Close a worn controller case and carry its clip-on battery. Datum: middle of the lid's outer face; x right, y up, z outward.

- Case: 144 x 78 mm, with M3 threads at (±67, 26) and (±30, -19). A foam gasket on it seals its dry room, from y -2 up, against the lid's flat inner face.
- Battery: 365 g, 122 x 72.2 mm at z 20.9, narrowing 1.5° a side toward its floor, which rests at z 0.4. The last 0.4 mm is overtravel for clicking in.
- Its two catches, 18 mm wide, stand at y ±41.2. Their barbs stick out 1.5 mm and must be held at z 15.4. Thumb and finger squeeze them to release.
- Power connector: 5.2 x 10.2 mm, passing through at (0, 18.5), with a foam ring 2.5 mm wide and 2 mm thick round it. The board that bears its mate floats on silicone grommets in the case, and so follows the battery.
- Two foam pads, 10 mm across and 2 mm thick, at (±44, -14), push the battery outward.

The connector must not carry the battery. Rain and sweat; 2,000 a year.

To keep the battery's weight off the connector, a tapered wall 12 mm high surrounds the pack with 0.3 mm of play a side. Its mouth is bevelled to lead the pack in. The whole lid is one moulding in flame-rated PC-ABS, 2 mm thick.

At top and bottom a bar bridges the catch, with its underside 15.4 mm above the lid. The barbs hook under it, and the foam presses them against it, which takes up the 0.4 mm of overtravel.

The undersides of the bars would be undercuts. A window below each lets steel from the other half of the mould form them, with edges leaning 3°. The windows lie outside the case's 78 mm, so they do not let water into it.

Recesses 1 mm deep locate the foam ring and pads and leave 1 mm of foam proud. Four countersunk M3 holes keep the screw heads flush, as two of them lie under the battery.

The part in CadQuery (millimetres):

```python
"""Rear lid. The origin is the middle of its inner face, so z here is 2 mm more than from the outer face."""

import math
import cadquery as cq

RIGHT, LEFT = 1, -1
HANDS = (RIGHT, LEFT)
WALL, DRAFT = 2, 1.5
COVE_R, SHUT_OFF = WALL / 2, 3  # mouldings: the radius between walls, and the lean of edges along which cavity and core shut
CLEAR = 3.2  # clearance holes
SINK = 6.7  # ISO 10642 heads
FRAME_Z = 60
LID_SCREW_Y = 30
BOX_L, BOX_H, BOX_R, BOX_Z = 144, 78, 6, 79
LID_SCREWS = [(-67, 26), (67, 26)]
DOCK_AT = (0, 18.5)
PACK_L = 122
PACK_H = 72.2
PACK_SEAM = 20.5
CATCH_Y = 41.2
CATCH_Z = 15
CATCH_B = 18
SURROUND_T, SURROUND_H, SURROUND_PLAY, BAR = 1.7, 12, 0.3, (2.2, 2.5)  # a wall on the lid leads and carries the battery; a bar at top and bottom holds its catches
OVERTRAVEL = 0.4
SEAL_SEAT = 1
BATTERY_PADS, BATTERY_PAD_D = [(-44, -14), (44, -14)], 10
XT30 = (5.2, 10.2)


def slab(length, height, radius, z0, z1, draft, at=(0, 0)):
    """A rounded rectangle extruded from z0 to z1, narrowing by its draft."""
    outline = cq.Sketch().rect(length, height)
    if radius:
        outline = outline.vertices().fillet(radius).reset()
    plane = cq.Plane(origin=(*at, z0), xDir=(1, 0, 0), normal=(0, 0, z1 - z0))
    return cq.Workplane(plane).placeSketch(outline).extrude(abs(z1 - z0), taper=draft)


LID_HOLES = LID_SCREWS + [(hand * LID_SCREW_Y, FRAME_Z - BOX_Z) for hand in HANDS]
BAR_Y, BAR_Z, DOCK_PLAY, DOCK_SEAL_B = CATCH_Y + SURROUND_PLAY, WALL + CATCH_Z + OVERTRAVEL, 0.6, 2.5


def round_dock(more, z0, z1):
    return slab(XT30[0] + 2 * more, XT30[1] + 2 * more, more + 0.2, z0, z1, 5, DOCK_AT)


def catch_window(edge):
    """The opening under a bar, through which the mould forms its underside."""
    lean = BAR_Z * math.tan(math.radians(SHUT_OFF))
    return slab(
        CATCH_B + 1.2 + 2 * lean, 2 * BAR[0] + 0.6 + 2 * lean, 0,
        0, BAR_Z, SHUT_OFF, (0, edge * (BAR_Y + BAR[0] - 0.3)),
    )


top, bar_top = WALL + SURROUND_H, BAR_Z + BAR[1]

bay = (
    slab(PACK_L + 2 * SURROUND_PLAY, PACK_H + 2 * SURROUND_PLAY, BOX_R + SURROUND_PLAY, WALL + PACK_SEAM, WALL, DRAFT)
    .faces("<Z").edges().fillet(COVE_R)
)
lane = (
    slab(CATCH_B + 1, 2 * BAR_Y + 0.1, 0, bar_top, WALL, 1)
    .faces("<Z").edges("|Y").fillet(COVE_R)
)

part = slab(BOX_L, BOX_H, BOX_R, 0, WALL, DRAFT).faces(">Z").edges().fillet(0.4)
part = part.union(slab(PACK_L + 2 * SURROUND_T, PACK_H + 2 * SURROUND_T, BOX_R + SURROUND_T, top, 0, -0.7))
inner_face = part.faces("|Z").faces(">Z[1]").val()
part = part.newObject(inner_face.innerWires()).edges().fillet(COVE_R / 2)
part = (
    part.union(slab(CATCH_B + 6, 2 * (BAR_Y + BAR[0] + 0.3), 1, 0, bar_top, 1))
    .cut(lane)
    .cut(bay)
    .cut(slab(PACK_L + 1.4, PACK_H + 1.4, BOX_R + 0.7, top, top - 2, 30))
    .cut(slab(PACK_L + 1.4, PACK_H + 1.4, BOX_R + 0.7, top, bar_top, -15))
)
for edge in (1, -1):
    part = part.cut(catch_window(edge))

part = (
    part.copyWorkplane(cq.Workplane("XY", origin=(0, 0, WALL)))
    .pushPoints(LID_HOLES)
    .cskHole(CLEAR, SINK, 90)
)
pads = (
    cq.Workplane("XY", origin=(0, 0, WALL - SEAL_SEAT))
    .pushPoints(BATTERY_PADS)
    .circle((BATTERY_PAD_D + 0.4) / 2)
    .extrude(SEAL_SEAT, taper=-5)
)
part = (
    part.cut(pads)
    .cut(round_dock(DOCK_PLAY + DOCK_SEAL_B + 0.3, WALL, WALL - SEAL_SEAT))
    .cut(round_dock(DOCK_PLAY + 0.2, WALL, 0))
)

result = part
```
